Two milled faces decide whether a rotary table stands square to the axis that tilts it, and milling alone won't reach the 10 arc seconds we need. A ring between the table's bearing housing and its beam must take up the error, measured on each machine. 12 a year.

From the common axis:

- The housing has a flange 292 across and a 230 body that passes through the ring.
- Eight M10 screws on a 272 circle, the first at 22.5 degrees.
- Two 10 mm dowels on the same circle at 45 and 225 degrees. They only set the angle, so the ring mustn't grip them.
- Up to 3 mm of thickness keeps enough thread.

The joint carries about 1.1 kN m and is shaken in every position. The fitter will take the ring out, correct it and put it back, perhaps twice.

The correction is tiny: 10 arc seconds across 292 mm is 0.014 mm. Layers of foil would be coarse and springy, so I use one solid ring that is ground to the reading, as a slight wedge if need be.

It is laser cut from S235 sheet, ground flat to 2 mm and blackened. That leaves metal to take off at each correction and stays inside the 3 mm allowed. Mild steel grinds easily, and the screws press it over a wide face, so hardness isn't needed.

The ring covers the whole flange, 292 outside and 231 inside, a face 30.5 wide. Full contact keeps the joint as stiff as a plain one and lets the body pass with 0.5 mm all round.

Screw and dowel holes are all 11 mm. The dowels pass freely, and the ring can go in and out without force. Each hole keeps 4.5 mm to the outer edge.

The holes also line up half a turn round or upside down, and a wedge put back half a turn round doubles the error it should cancel. So the outer edge has a laser-cut notch, 3 mm wide and 2 deep, at 0 degrees. Each wrong way moves it by at least a quarter turn. The fitter scribes a line beside it on beam and flange before the ring first comes out, and puts ring and housing back to that line.

The model, in build123d:

```python
"""Cartridge shim. Sets the table's axis square to the pitch axis, and through it."""

import math
from typing import NamedTuple
from build123d import *

SEAT_SHIM_T = 2
CARTRIDGE_D = 230
CARTRIDGE_FLANGE_D = 292
CARTRIDGE_PCD = 272
NOTCH_W, NOTCH_DEPTH = 3, 2  # at 0 degrees: shows which way the ring goes back
COARSE = {3: 0.5, 4: 0.7, 5: 0.8, 6: 1, 8: 1.25, 10: 1.5, 12: 1.75, 16: 2, 20: 2.5}
CLEAR = {3: 3.4, 4: 4.5, 5: 5.5, 6: 6.6, 8: 9, 10: 11, 12: 13.5, 16: 17.5}
LEAD_IN = 0.5
DOWEL_D = 10


class Holes(NamedTuple):
    """Like holes in a face whose z points out of the metal. Threads are drawn at the major diameter."""
    face: Plane
    spots: list
    d: float
    depth: float
    kind: str = "drilled"  # or "tapped", "reamed"
    through: bool = False
    seat: tuple = None  # counterbore: diameter, depth
    sink: float = 0  # countersink's diameter
    fine: float = 0  # pitch of a fine thread

    pitch = property(lambda h: h.fine or COARSE[h.d])
    core = property(lambda h: round(h.d - h.pitch + 0.01, 1) if h.kind == "tapped" else h.d - 0.2 * (h.kind == "reamed"))
    drilled = property(lambda h: h.depth if h.through or h.kind == "drilled" else h.depth + (2.5 * h.pitch if h.kind == "tapped" else 1.5))
    point = property(lambda h: h.core / 2 / math.tan(math.radians(59)))
    mouth = property(lambda h: h.sink or (h.d + 2 * LEAD_IN) * (h.kind == "reamed"))

    def places(self, up=0):
        return [Location(self.face) * Pos(u, v, up) for u, v in self.spots]


def hole_shape(h):
    r = h.d / 2
    top = [(h.seat[0] / 2, 0), (h.seat[0] / 2, -h.seat[1]), (r, -h.seat[1])] if h.seat else [(h.mouth / 2, 0), (r, r - h.mouth / 2)] if h.mouth else [(r, 0)]
    full = h.drilled if h.kind == "reamed" else h.depth
    pilot = [(h.core / 2, -full), (h.core / 2, -h.drilled)] if h.drilled > full else []
    end = [(0, -full)] if h.through else [*pilot, (0, -h.drilled - h.point)]
    with BuildPart() as hole:
        revolve(half_section([(0, 0), *top, (r, -full), *end]), Axis.Z)
    return hole.part


def drill(*groups):
    """Cuts these holes in the piece that is being built."""
    if groups:
        add([at * shape for h in groups for shape in [hole_shape(h)] for at in h.places()], mode=Mode.SUBTRACT)


def half_section(points):
    with BuildSketch(Plane.XZ) as section:
        Polygon(*points, align=None)
    return section.sketch


def polar(r, angle):
    return r * math.cos(math.radians(angle)), r * math.sin(math.radians(angle))


def ring(pcd, count, start=0):
    return [polar(pcd / 2, start + 360 * k / count) for k in range(count)]


def top(z):
    return Plane.XY.offset(z)


def clearance(face, spots, screw, depth, **more):
    return Holes(face, spots, CLEAR[screw], depth, through=True, **more)


CARTRIDGE_SCREWS, CARTRIDGE_DOWELS = ring(CARTRIDGE_PCD, 8, 22.5), ring(CARTRIDGE_PCD, 2, 45)
d = CARTRIDGE_FLANGE_D
bore = CARTRIDGE_D
screws = CARTRIDGE_SCREWS
screw = 10
dowels = CARTRIDGE_DOWELS

with BuildPart() as shim:
    with BuildSketch():
        Circle(d / 2)
        Circle(bore / 2 + LEAD_IN, mode=Mode.SUBTRACT)
        with Locations((d / 2, 0)):
            Rectangle(2 * NOTCH_DEPTH, NOTCH_W, mode=Mode.SUBTRACT)
    extrude(amount=SEAT_SHIM_T)
    drill(clearance(top(SEAT_SHIM_T), screws, screw, SEAT_SHIM_T), clearance(top(SEAT_SHIM_T), dowels, DOWEL_D, SEAT_SHIM_T))

result = shim.part
```
